Background: the free end of a linear axis's drive screw turns in a small bearing, which this cap carries while it closes the 32 mm square body. All depths are measured inward from the joint face.

Requirements:
- Four M3 x 10 screws at ±12.5, heights 8.5 and 28 above the mounting face; heads 2.4 high. Two 2 mm dowels at ±13.6, height 15, standing out 2.5.
- Bearing 4 x 9 x 4 on an axis at height 20, lying from 0.5 to 4.5 deep. It is fixed on its shaft and must be free to shift lengthwise. The shaft ends 1 outside the joint.
- A rubbery end stop, 15 across, seated 8 deep. It snaps in by a spigot 11.2 across and 2.5 long, with an 11.8 barb from 1.5 behind its seat. Peak force 1 kN.
- Sealing strip 16 x 0.1 at height 31.7, clamped here; the slot under it is 11.4 wide. The carriage's cover comes to 7.5 deep, and 1.4 nearer in a crash.
- Yearly need: 6,000.

The bearing lies inside the body, so the plate itself can be thin: 4.5 mm, with 1.9 mm left under the sunk screw heads. A boss 15.5 mm across reaches 8 mm inward and carries both bearing and end stop. The whole is die-cast in A380, with joint face, dowel holes and seats cut in one setting so that the bearing stays in line with the dowels.

The 9 mm seat runs to 10 mm from the boss's end. That leaves the bearing 2.5 mm behind and 0.5 mm in front, and 1 mm beyond the shaft's tip. The tip would touch first, so the bearing can shift 1 mm outward and 0.5 mm inward as the screw's length changes.

The mouth is 11 mm wide for the stop's spigot. Behind a 1.2 mm lip it opens to 12.1 mm, where the barb catches.

The strip's clamp is cast on: a tab 4.5 mm long, so 3 mm short of the carriage's cover at the stop. It has a sawn slit, two M3 set screws and a tongue underneath as the anvil.

The model, in build123d:

```python
"""Far cap."""

import math
from build123d import *

SIZE = 32  # width and height of the profile
AXIS_Z = 20
FAR_CAP_T = 4.5
DRAFT, DIE_DRAFT, CORE_DRAFT, CAST_R = 1, 1.5, 2, 0.6
SLOT_W = 11.4
BED_Z = 31.7
PORT_X, PORT_LOW, PORT_HIGH = 12.5, 8.5, 28
PORTS = [(side * PORT_X, z) for z in (PORT_LOW, PORT_HIGH) for side in (-1, 1)]
DOWEL_D = 2
DOWEL_PROUD = 2.5
DOWELS = [(side * 13.6, 15) for side in (-1, 1)]
DOWEL_PLAY = 0.02
DOWEL_DRILL_D, DOWEL_SPARE, DOWEL_UNREAMED, DOWEL_LEAD = 1.85, 0.3, 0.55, 0.15  # every dowel hole is blind
CAP_W, CAP_BOTTOM, CAP_TOP = 31.2, 0.5, 35.5
POCKET_W, POCKET_DEEP, POCKET_DRAFT = 6.2, 2.6, 4
CAP_HOLE_D, CAP_PLAY = 3.6, 0.35  # cast holes and tongue stay clear: the dowels alone place a cap
JOINT_H, JOINT_TOP = 0.2, 32.7  # the milled joint face stands on the cast one
JOINT_INSIDE = (22, 4.7, CAP_TOP, 1)  # it runs round this: width, bottom, top, radius
TAB_W, TAB_L, TAB_TOP = 18.8, 4.5, 36  # the strip's clamp, cast on the cap
TAB_PAD_L, TAB_PAD_R = 3.5, 22  # the tab runs out on the cap's top in an arc
TONGUE_W, TONGUE_Z = SLOT_W - 2 * CAP_PLAY, 23  # the anvil under the strip stands on the boss
SLIT_H, SLIT_DEEP, SLIT_SAW_D = 1.1, 1.5, 100
SET_SCREWS = [(x, TAB_L / 2) for x in (-4.5, 4.5)]
FAR_BOSS_D, FAR_BOSS_L, FAR_SEAT_DEEP = 15.5, 8, 10
MOUTH_D, MOUTH_L, MOUTH_LIP, MOUTH_GROOVE_D = 11, 3, 1.2, 12.1  # seat of a buffer, whose barb catches behind the lip
STOCK = 0.3  # left on a side of cast bores
LEAD_IN = 0.3
FLOAT_D = 9
UP = (Align.CENTER, Align.CENTER, Align.MIN)
DOWN = (Align.CENTER, Align.CENTER, Align.MAX)


def across(y, z=0):
    """The plane across the axis at y; its normal points to -y, out of the body."""
    return Plane((0, y, z), x_dir=(1, 0, 0), z_dir=(0, -1, 0))


def panel(width, bottom, top, radius, x=0):
    """A rounded rectangle between two heights."""
    with BuildSketch(mode=Mode.PRIVATE) as shape:
        with Locations((x, (bottom + top) / 2)):
            RectangleRounded(width, top - bottom, radius)
    return shape.sketch


def disc(d, x=0, z=0):
    with BuildSketch(mode=Mode.PRIVATE) as shape:
        with Locations((x, z)):
            Circle(d / 2)
    return shape.sketch


def drafted(outline, plane, reach, angle=DRAFT):
    """The outline extruded from the plane, narrowing as it goes; a negative angle widens it."""
    with BuildPart(mode=Mode.PRIVATE) as prism:
        with BuildSketch(plane):
            add(outline)
        way = plane.z_dir * math.copysign(1, reach)
        extrude(amount=abs(reach), dir=way)
        draft(prism.faces().filter_by(plane, reverse=True), Plane(plane.origin, z_dir=way), angle)
    return prism.part


def turned(outline):
    """A solid of revolution about z through points (radius, z)."""
    with BuildPart(mode=Mode.PRIVATE) as solid:
        with BuildSketch(Plane.XZ):
            with BuildLine():
                Polyline(outline, close=True)
            make_face()
        revolve(axis=Axis.Z)
    return solid.part


def dowel_hole(d, reamed):
    """A chamfered blind hole under z = 0, drilled a little deeper than it is reamed."""
    drill, drilled = DOWEL_DRILL_D / 2, reamed + DOWEL_UNREAMED
    return turned([(0, 0), (d / 2 + DOWEL_LEAD, 0), (d / 2, -DOWEL_LEAD), (d / 2, -reamed), (drill, -reamed), (drill, -drilled), (0, -drilled)])


def cap_blank(thickness, boss_d, boss_l):
    """The casting before its head pockets and bores. The joint face is milled to y = 0; boss, tab and tongue point to +y, into the profile."""
    back, tab = across(-JOINT_H), panel(TAB_W, SIZE + 0.4, TAB_TOP, 0.3)
    with BuildSketch(mode=Mode.PRIVATE) as face:
        with Locations((0, CAP_BOTTOM)):
            Rectangle(CAP_W, CAP_TOP - CAP_BOTTOM, align=(Align.CENTER, Align.MIN))
        fillet(face.vertices().group_by(Axis.Y)[-1], 1.3)
        fillet(face.vertices().group_by(Axis.Y)[0], 0.7)
    with BuildSketch(mode=Mode.PRIVATE) as joint:
        add(face.sketch)
        Rectangle(SIZE, 2 * JOINT_TOP, mode=Mode.INTERSECT)
        add(panel(*JOINT_INSIDE), mode=Mode.SUBTRACT)
    with BuildPart(mode=Mode.PRIVATE) as pad:
        add(drafted(tab, back, TAB_PAD_L + 0.6, DIE_DRAFT))
        with Locations((0, TAB_PAD_R - TAB_PAD_L, TAB_TOP - 1)):
            Cone(TAB_PAD_R + 1, TAB_PAD_R - 1, 2, align=UP, mode=Mode.INTERSECT)
    with BuildPart(mode=Mode.PRIVATE) as cap:
        add(drafted(face.sketch, back, thickness - JOINT_H, DIE_DRAFT))
        fillet(cap.faces().sort_by(Axis.Y)[0].edges(), 0.2)
        add(drafted(disc(boss_d, 0, AXIS_Z), back, -boss_l - JOINT_H, DIE_DRAFT))
        fillet(cap.edges(Select.LAST).sort_by(Axis.Y)[0], CAST_R)
        add(drafted(joint.sketch, back, -STOCK - JOINT_H, POCKET_DRAFT))
        add(pad.part)
        add(drafted(tab, back, -TAB_L - JOINT_H, DIE_DRAFT))
        add(drafted(panel(TONGUE_W, TONGUE_Z, CAP_TOP, 0.8), back, -TAB_L - JOINT_H, DIE_DRAFT))
        for port in PORTS:
            add(drafted(disc(CAP_HOLE_D, *port), across(POCKET_DEEP - thickness), -thickness, -DIE_DRAFT), mode=Mode.SUBTRACT)
    return cap.part


def screw_pockets():
    """Pockets for the heads of a cap's screws, open to the sides."""
    with BuildSketch(mode=Mode.PRIVATE) as pockets:
        with Locations([(x + math.copysign(POCKET_W / 2, x), z) for x, z in PORTS]):
            SlotCenterToCenter(POCKET_W, POCKET_W)
    return pockets.sketch


def joint_cuts():
    """What the mill takes from a cap's joint face, and the two dowel holes in it."""
    with BuildPart(mode=Mode.PRIVATE) as cut:
        with BuildSketch(across(0)):
            Rectangle(SIZE, 2 * JOINT_TOP)
            add(panel(*JOINT_INSIDE), mode=Mode.SUBTRACT)
        extrude(amount=-2 * STOCK)
        with Locations(across(0).rotated((0, 0, 180))), Locations(DOWELS):
            add(dowel_hole(DOWEL_D + DOWEL_PLAY, DOWEL_PROUD + DOWEL_SPARE))
    return cut.part


def strip_slit():
    """What the slitting saw and the M3 tap take from a cap's tab."""
    with BuildPart(mode=Mode.PRIVATE) as cut:
        with Locations((0, SLIT_SAW_D / 2 - SLIT_DEEP, BED_Z)):
            Cylinder(SLIT_SAW_D / 2, SLIT_H, align=UP)
        with Locations([(x, y, BED_Z) for x, y in SET_SCREWS]):
            Cylinder(1.5, TAB_TOP - BED_Z, align=UP)
        with Locations([(x, y, TAB_TOP) for x, y in SET_SCREWS]):
            Cone(1.5, 1.7, 0.2, align=DOWN)
    return cut.part


def far_cap_casting():
    with BuildPart(mode=Mode.PRIVATE) as cap:
        add(cap_blank(FAR_CAP_T, FAR_BOSS_D, FAR_BOSS_L))
        for pocket in screw_pockets().faces():
            add(drafted(pocket, across(POCKET_DEEP - FAR_CAP_T), POCKET_DEEP + 0.2, -POCKET_DRAFT), mode=Mode.SUBTRACT)
        for d, deep in ((MOUTH_D, MOUTH_L), (FLOAT_D, FAR_SEAT_DEEP)):
            add(drafted(disc(d - 2 * STOCK), across(FAR_BOSS_L, AXIS_Z), deep - STOCK, CORE_DRAFT), mode=Mode.SUBTRACT)
    return cap.part


with BuildPart() as cap:
    add(far_cap_casting())
    add(joint_cuts(), mode=Mode.SUBTRACT)
    for d, start, end in ((MOUTH_D, 0, MOUTH_L), (FLOAT_D, MOUTH_L, FAR_SEAT_DEEP)):  # seats of buffer and bearing
        with Locations(across(FAR_BOSS_L - start, AXIS_Z)):
            Cylinder(d / 2, end - start, align=UP, mode=Mode.SUBTRACT)
            Cone(d / 2 + LEAD_IN, d / 2, LEAD_IN, align=UP, mode=Mode.SUBTRACT)
    with Locations(across(FAR_BOSS_L - MOUTH_LIP, AXIS_Z)):
        Cylinder(MOUTH_GROOVE_D / 2, MOUTH_L - MOUTH_LIP, align=UP, mode=Mode.SUBTRACT)
    add(strip_slit(), mode=Mode.SUBTRACT)

result = cap.part
```
